- Core of a 58 mm magnetic wheel: joins its magnets and steel discs to the axle. 80 needed a year.
- Datum: z outward from the wheel's inner face.
- Inner disc, middle disc and two magnet rings: 42 mm bore, z 0 to 15, bonded on. The inner disc has a recess 44.6 mm wide and 1 deep at z 0.
- Outer disc: lies on z 15; its 17.94 mm pilot reaches in to z 13.5 and is clamped there from outside.
- Axle: 8 mm, with a 10 mm shoulder at z 6. Two opposite keys, 2 mm wide, stand 0.8 mm proud from z 6.1 to 12.1.
- A fixed seal boss, 21 mm in diameter, reaches to z 5.5.
- Loads: 155 N magnet pull on the rim; 5.6 N m if the wheel jams.
- The hub must not carry flux from disc to disc.
- Wet, dusty surroundings.

Steel would short the magnetic circuit, because the hub links all three discs. I turn it from 6061 and anodise it.

The keys decide whether aluminium is strong enough. A jammed wheel puts 5.6 / (2 x 0.0044) = 636 N on each, over 0.8 x 6 mm: 133 MPa, about half the yield strength. One key alone would double that and come close to yield.

The 41.9 mm body leaves 0.05 mm all round for adhesive. A 44 mm flange, 1 mm thick, stops the inner disc and disappears in its recess. The inside is hollowed 38.5 mm wide and 6 mm deep, which clears the fixed seal boss and puts the web against the axle's shoulder. At the bore the web is 7.5 mm thick, enough for the full length of the keys.

The outer disc's pilot sits in an 18 mm recess. Eight 9.3 mm holes lighten the web and leave 1.8 mm walls between them.

The part in FreeCAD (millimetres):

```python
"""Wheel hub."""

import math

import FreeCAD as App
import Part
from FreeCAD import Vector

WHEEL_IN = 62
WHEEL_OUT = 80
POLE = 3
RECESS = 1
MAGNET_BORE = 42
HUB_SEAT, HUB_FLANGE_D, HUB_PILOT_D, HUB_PILOT = 68, 44, 18, 1.5
SHAFT_D = 8
KEY = 2
DOWN = Vector(0, 0, -1)


def polar(r, angle, x=0, y=0):
    return x + r * math.cos(math.radians(angle)), y + r * math.sin(math.radians(angle))


def turned(profile):
    """The solid of a half section: (radius, z) corners."""
    points = [Vector(r, 0, z) for r, z in profile]
    face = Part.Face(Part.makePolygon(points + points[:1]))
    return face.revolve(Vector(0, 0, 0), Vector(0, 0, 1), 360)


WHEEL_W = WHEEL_OUT - WHEEL_IN
BOND_LINE = 0.05
HUB_TOP, HUB_FLOOR, HUB_R = WHEEL_W - POLE - 0.1, WHEEL_W - POLE - HUB_PILOT, MAGNET_BORE / 2 - BOND_LINE  # the outer pole's pilot seats on the floor
HUB = [(HUB_R - 1.7, 0), (HUB_FLANGE_D / 2, 0), (HUB_FLANGE_D / 2, RECESS), (HUB_R, RECESS), (HUB_R, HUB_TOP - 0.5), (HUB_R - 0.5, HUB_TOP), (HUB_PILOT_D / 2, HUB_TOP), (HUB_PILOT_D / 2, HUB_FLOOR),
       (SHAFT_D / 2, HUB_FLOOR), (SHAFT_D / 2, HUB_SEAT - WHEEL_IN), (HUB_R - 1.7, HUB_SEAT - WHEEL_IN)]
HUB_HOLE_COUNT, HUB_HOLE_D, HUB_HOLE_R = 8, 9.3, 14.5
HUB_HOLES = [Part.makeCylinder(HUB_HOLE_D / 2, HUB_TOP - HUB_SEAT + WHEEL_IN, Vector(*polar(HUB_HOLE_R, 360 * (k + 0.5) / HUB_HOLE_COUNT), HUB_TOP), DOWN)
             for k in range(HUB_HOLE_COUNT)]


def keyway_to(bore):
    return bore / 2 + 1


hub = turned(HUB)
half_x = keyway_to(SHAFT_D)
hub = hub.cut(Part.makeBox(2 * half_x, KEY, HUB_TOP, Vector(-half_x, -KEY / 2, 0)))  # for two keys
hub = hub.cut(HUB_HOLES)

result = hub
Part.show(result)
```
